This is the lower of two parallel plates that hold a spraying drone's six arms between them. Datum: aircraft centre, x right, y forward, in mm.

- Eight upright pins with spigots 9 across and 2.3 long, drawn down by M6 screws: radius 120 at every 60° from x, and radius 205 at 0° and 180°.
- The arms at 60, 120, 240 and 300° swing 60° towards the x axis about their inner pins. Each carries a sprung lock pin at radius 205: collar 10.3, neck 5 and button 9.5 across, lifted 4 to release. It must lock at both ends and stay captive between.
- M4 posts at (±90, ±197), (±90, ±223), (±170, ±83.4).
- M6 tank bolts at (±139, ±60).
- Circuit-board standoffs at (±20, ±28); 3 mm pegs of a sealed bay at (0, ±93.5), which must drain; 16 mm cable grommet at (-182, 45).
- Loads: 950 N down at each inner pin; 480 N up at (±90, ±210) in landing.
- Chemical spray. 20 a year.

Almost everything here is a hole in a flat sheet, so I laser-cut it from 6061-T6 and ream the pin holes to 9 mm. At 2.5 mm the sheet is just thicker than the 2.3 mm spigots, so the M6 screws clamp the plate against the pins' shoulders and don't bottom on the spigots.

Each lock track is an arc of 85 mm radius about its arm's pin. A 10.5 mm hole at each end takes the 10.3 mm collar with little play. Between them runs a 5.6 mm slot: the 5 mm neck passes and the 9.5 mm button can't, so the pin stays captive through the swing.

The rim is 452 × 470 mm and takes in all posts and lock holes, with its corners rounded to 10 mm. Two 90 × 66 mm windows, fore and aft on the centre line, lie between the arms and save about 77 g. A 3.4 mm hole at (0, 82) drains the bay. Black anodising stands against the spray.

The model, in FreeCAD:

```python
"""Lower plate."""

import math
import FreeCAD as App
import Part
from FreeCAD import Vector

ARM_ANGLES = [60 * k for k in range(6)]
ARM_W = 30
PIVOT_R, LOCK_R = 120, 205  # the two upright bores of an arm's head
FOLDS = {2: -60, 3: 60, 5: -60, 6: 60}  # arms that swing to lie beside arms 1 and 4
PIVOT_SEAT = 9
LOCK_HOLE = 10.5
LOCK_SLOT = 5.6
PLATE_T = 2.5
PLATE_EDGE, PLATE_CORNER = [(226, 30), (184, 92), (146, 192), (106, 235), (76, 235), (62, 212)], 10  # one quarter
BELLY_WINDOW, WINDOW_R = (90, 66), 158  # lightening between the arms
POST_D, FOLD_STOP_X, STOP_PLAY = 10, 170, 0.5
BAY_FLAT = 96
BAY_DRAIN = (0, 82)
SEAL_W = 5
BOARD_SCREWS = (20, 28)
BELLY_LEAD, LEAD_HOLE = (-182, 45), 16
HOOP_Y = 210
CLAMP_SCREW = 13
POCKET_AT = 60
HANGER_X = 139
M3_HOLE, M4_HOLE, M6_HOLE = 3.4, 4.5, 6.6
CLINCH_HOLE = {3: 4.2, 4: 5.4}


def sin(degrees):
    return math.sin(math.radians(degrees))


def cos(degrees):
    return math.cos(math.radians(degrees))


def polar(radius, degrees):
    return radius * cos(degrees), radius * sin(degrees)


def four(x, y):
    return [(x, y), (-x, y), (-x, -y), (x, -y)]


STOP_OFFSET = (ARM_W + POST_D) / 2 + STOP_PLAY
HOOP_CLAMP_X = ((HOOP_Y - CLAMP_SCREW) * cos(60) - STOP_OFFSET) / sin(60)
HOOP_POSTS = four(HOOP_CLAMP_X, HOOP_Y - CLAMP_SCREW) + four(HOOP_CLAMP_X, HOOP_Y + CLAMP_SCREW)
FOLD_STOPS = four(FOLD_STOP_X, PIVOT_R * sin(60) - STOP_OFFSET)
PIVOTS = [polar(PIVOT_R, a) for a in ARM_ANGLES] + [polar(LOCK_R, a) for k, a in enumerate(ARM_ANGLES, 1) if k not in FOLDS]
BAY_PEGS = [(0, side * (BAY_FLAT - SEAL_W / 2)) for side in (1, -1)]
HANGERS = four(HANGER_X, POCKET_AT)


def holes(diameter, places):
    """Round cut-outs, as a list of cylinders to subtract."""
    return [Part.makeCylinder(diameter / 2, PLATE_T, Vector(x, y, 0)) for x, y in places]


def round_corners(solid, radius):
    """Fillet all the upright edges."""
    return solid.makeFillet(radius, [e for e in solid.Edges if e.BoundBox.ZLength > PLATE_T / 2])


def body_plate(tail, pin_hole):
    """What both plates share: the rim from its right half, and the holes of pivot pins and posts."""
    right = [(x, -y) for x, y in tail[::-1]] + PLATE_EDGE
    rim = [Vector(x, y, 0) for x, y in right + [(-x, y) for x, y in right[::-1]]]
    plate = Part.Face(Part.makePolygon(rim + rim[:1])).extrude(Vector(0, 0, PLATE_T))
    plate = round_corners(plate, PLATE_CORNER)
    return plate.cut(holes(pin_hole, PIVOTS) + holes(M4_HOLE, HOOP_POSTS + FOLD_STOPS))


def lock_track(k):
    """The slot that a lock pin's neck runs in, with a lock hole at each end: arm open, and arm folded."""
    x, y = PIVOTS[k - 1]
    pivot, up = Vector(x, y, 0), Vector(0, 0, 1)
    radius = LOCK_R - PIVOT_R
    ends = [ARM_ANGLES[k - 1], ARM_ANGLES[k - 1] + FOLDS[k]]

    slot = Part.makeCylinder(radius + LOCK_SLOT / 2, PLATE_T, pivot, up, abs(FOLDS[k]))
    slot.rotate(pivot, up, min(ends))
    slot = slot.cut(Part.makeCylinder(radius - LOCK_SLOT / 2, PLATE_T, pivot))

    places = [(x + radius * cos(a), y + radius * sin(a)) for a in ends]
    return slot.multiFuse(holes(LOCK_HOLE, places)).removeSplitter()


def belly_window(y):
    width, height = BELLY_WINDOW
    window = Part.makeBox(width, height, PLATE_T, Vector(-width / 2, y - height / 2, 0))
    return round_corners(window, 16)


def lower_plate(pin_hole=PIVOT_SEAT):
    plate = body_plate(PLATE_EDGE, pin_hole)
    plate = plate.cut([lock_track(k) for k in FOLDS])
    cutouts = holes(M6_HOLE, HANGERS)
    cutouts += holes(LEAD_HOLE, [BELLY_LEAD])
    cutouts += holes(CLINCH_HOLE[3], four(*BOARD_SCREWS))
    cutouts += holes(M3_HOLE, [*BAY_PEGS, BAY_DRAIN])
    cutouts += [belly_window(WINDOW_R), belly_window(-WINDOW_R)]
    return plate.cut(cutouts).removeSplitter()


result = lower_plate()
Part.show(result)
```
